- Job: carries a 1.18 kg transformer on the panel of a control box and earths its core.
- Datum: centre of the core's underside.
- Core: flat underside, 76.2 mm long and 28.5 mm deep, joined permanently on top of this part.
- Panel: flat, with two No. 8 screws at 44.45 mm either side of the datum, on the core's long centre line. Toothed washers make the earth contact.
- Load: 10 g shock in any direction, about 116 N, acting 33 mm above the panel.
- Room: 115 mm along the screw line.
- Dry indoor air; the assembly is dipped in varnish after joining.
- 50,000 a year.

The foot must hold the core down at two points outside its ends and conduct to earth. Plain DC01 sheet does both, welds to the core, and can be pierced and blanked flat in one die.

The body is 74.5 x 33.5 mm. It stands 2.5 mm proud of the core along each long side, which leaves a ledge for welding and widens the stance. Each end runs out into an ear that narrows to a 6.35 mm radius round a 5 mm hole.

The worst shock is across the screw line. It pulls each screw with 116 x 33 / 16.75 / 2 = 114 N. At the ear's root, 7.2 mm inboard and 23 mm wide, 1.2 mm sheet sees about 150 MPa. At 0.8 mm it would be about 340 MPa, and the ear would bend.

The varnish is masked off at the screw seats, so the washers bite bare steel.

The part in OpenSCAD (millimetres):

```openscad
// Foot. The panel is at z = 0; the datum, on the core's underside, is at z = FOOT_T.

$fn = 96;

FOOT_T = 1.2;
FOOT_L = 74.5;
FOOT_W = 33.5;
FOOT_R = 1;
MOUNT_PITCH = 88.9;
MOUNT_HOLE = 5;
EAR_R = 6.35;
EAR_ANGLE = 30;
EAR_APEX = MOUNT_PITCH / 2 + EAR_R / sin(EAR_ANGLE);
EAR_ROOT = (EAR_APEX - FOOT_L / 2) * tan(EAR_ANGLE);
MOUNT_HOLES = [[-MOUNT_PITCH / 2, 0], [MOUNT_PITCH / 2, 0]];
eps = 0.01;

module plate() {
    offset(r = FOOT_R) offset(delta = -FOOT_R)
        square([FOOT_L, FOOT_W], center = true);
}

// Both ears, tapering from the ends of the plate to the mount holes
module ears() {
    hull() {
        square([FOOT_L, 2 * EAR_ROOT], center = true);
        for (p = MOUNT_HOLES)
            translate(p) circle(r = EAR_R);
    }
}

module foot_outline() {
    // Round the inner corners where the ears meet the plate
    offset(r = -FOOT_R) offset(delta = FOOT_R)
        union() {
            plate();
            ears();
        }
}

difference() {
    linear_extrude(height = FOOT_T)
        foot_outline();
    for (p = MOUNT_HOLES)
        translate([p[0], p[1], -eps])
            cylinder(d = MOUNT_HOLE, h = FOOT_T + 2 * eps);
}
```
